- Job: one of two bars that carry the bed of a floor-standing loading arm on its levelling feet.
- Datum: middle of the bar's top face, x along the bar, y across it.
- The bed rests on the top between x = ±108 mm. Its underside has four M12 threads at (±78, ±20).
- An M16 foot stud passes upright at x = ±255, y = 0, with a nut above and below for levelling.
- A 2 mm cable tray lies on the top from x = -228 to -116. It has 5.5 mm holes at x = -152 and -192, y = 0.
- An earth lug for an M4 screw, with teeth that bite through paint, needs a place beside the tray, near (-237, -26).
- Load: up to 2 kN upward at each foot with the arm stretched out and the carriage at its end stop.
- Coolant drips on it. 600 are needed a year.

The bar is a short beam: the feet push up outside the bed, and the bed's edges hold it down. Flat S235, 80 × 30 mm, sawn to 560 mm, does this without welding.

The moment is 2,000 N × 147 mm = 294 N m. At the weakest section, through two 13.5 mm bolt holes, 53 mm of width remains. The section modulus is 53 × 30²/6 = 7,950 mm³, so the stress is 37 MPa.

The foot holes are 17.5 mm, which lets the M16 studs stand plumb while the nuts are set. The tray gets two M5 threads and the earth lug an M4 thread. Every hole is square to the top face, so one jig serves them all. Both bars get the same holes, although only one earth thread is used; that avoids a left and a right bar. Paint keeps the coolant off.

CAD program (CadQuery, mm):

```python
"""Cross bar. The origin is the middle of its underside; the top face, the brief's datum, is at z = 30."""

import cadquery as cq

PITCH = {4: 0.7, 5: 0.8}
CLEARANCE = {12: 13.5}
BAR = (560, 80, 30)
FOOT_X = 255
BAR_BOLT = (78, 20)
TRAY_X = -172
TRAY = 112
TRAY_BOLT = 20


def tap(size, depth):
    """The cutter of a blind thread, down from the origin: its major diameter, then the pilot with the drill's point."""
    r, d = size / 2, round(size - PITCH[size] + 0.01, 1)
    end = depth + 2 * PITCH[size]
    return (
        cq.Workplane("XZ")
        .polyline([(0, 0), (r, 0), (r, -depth), (d / 2, -depth), (d / 2, -end), (0, -end - 0.3 * d)])
        .close()
        .revolve(360, (0, 0, 0), (0, 1, 0))
        .val()
    )


BAR_TRAY_TAPS = [(TRAY_X + s * TRAY_BOLT, 0) for s in (1, -1)]
BAR_EARTH = [(TRAY_X - TRAY / 2 - 9, -26)]
tray_tap = tap(5, 12)
earth_tap = tap(4, 9)

result = (
    cq.Workplane("XY")
    .box(*BAR, centered=(True, True, False))
    .faces(">Z")
    .workplane(origin=(0, 0, BAR[2]))
    .pushPoints([(-FOOT_X, 0), (FOOT_X, 0)])
    .hole(17.5)  # it is levelled between two nuts on each foot
    .pushPoints(BAR_TRAY_TAPS)
    .cutEach(lambda loc: tray_tap.moved(loc), True)
    .pushPoints(BAR_EARTH)
    .cutEach(lambda loc: earth_tap.moved(loc), True)
    .rarray(2 * BAR_BOLT[0], 2 * BAR_BOLT[1], 2, 2)
    .hole(CLEARANCE[12])
)
```
